A belt-driven table axis has its motor hanging through a window in the machine's bed. This part holds the motor. Datum: motor axis, on the bed's top face; y runs along the belt, which leaves towards -y.

- Motor: NEMA 23, 1.1 kg, 2 N m, flange face at z = 0. Pilot 38.1 mm, four M4 screws from below on a 47.14 mm square.
- Bed: 59 mm square window about the axis. M5 threads at (-23, -38), (-6, -38), (-23, 38) and (23, 38).
- Belt: pulls up to 250 N towards -y at z = 16. Its outer faces run at x = ±17.1. The pulley's 36 mm rim starts at z = 7.
- A belt clamp that moves with the table comes in to y = -32.5, between x = 2.3 and 22, from z = 1 up.
- Room: x within ±33, y up to 45.5.
- Indoors; 600 a year.

The plate must bridge a 59 mm window, centre the motor and stay below the pulley's rim at z = 7. I make it 62 x 88 mm and 6 mm thick, which leaves 1 mm under the rim and gives the M4 motor screws 6 mm of thread.

It is milled from 6061 plate and left bare. The 38.1 mm pilot is bored in the same set-up as the motor's threads, so the shaft's place in the plate doesn't depend on the motor screws' clearance.

The belt clamp needs room at the front, just right of the middle. A notch 24 mm wide and 16 mm deep lets it in to y = -28, 4.5 mm beyond its furthest point. The notch leaves 3.0 mm of metal beside the nearest motor thread. With that space taken, the fourth fixing screw sits at x = -6, between the two belt strands. Inside corners have a 3.5 mm radius for the cutter.

The part in CadQuery (millimetres):

```python
"""Motor bracket."""

import cadquery as cq


def grid(wide, long, u=0, v=0):
    """The four corners of a hole pattern about (u, v)."""
    return [(u + a * wide / 2, v + b * long / 2) for b in (-1, 1) for a in (-1, 1)]


CLEAR = {3: 3.4, 4: 4.5, 5: 5.5, 8: 9}
LEAD_IN = 0.4
NEMA_PILOT = 38.1
NEMA_HOLES = grid(47.14, 47.14)
MOUNT_T = 6
BRACKET_SIZE = (62, 88)
BRACKET_HOLES = [(-23, -38), (-6, -38), (-23, 38), (23, 38)]
BRACKET_NOTCH = (24, 16)  # the belt clamp runs into it


def seat(body, d):
    """A reamed or bored fit with its lead-in."""
    return (
        body.faces(">Z").workplane(origin=(0, 0, 0))
        .hole(d)
        .faces("<Z").edges(cq.selectors.RadiusNthSelector(-1))
        .chamfer(LEAD_IN)
    )


def make_motor_bracket():
    notch = (
        cq.Workplane("XY")
        .center(BRACKET_NOTCH[0] / 2, -BRACKET_SIZE[1] / 2)
        .rect(BRACKET_NOTCH[0], 2 * BRACKET_NOTCH[1])
        .extrude(MOUNT_T)
        .edges("|Z").fillet(3.5)
    )
    plate = (
        cq.Workplane("XY")
        .rect(*BRACKET_SIZE)
        .extrude(MOUNT_T)
        .edges("|Z").fillet(3)
        .cut(notch)
    )
    return (
        seat(plate, NEMA_PILOT)
        .faces(">Z").workplane(origin=(0, 0, 0))
        .pushPoints(NEMA_HOLES).hole(4)
        .pushPoints(BRACKET_HOLES).hole(CLEAR[5])
    )


result = make_motor_bracket()
```
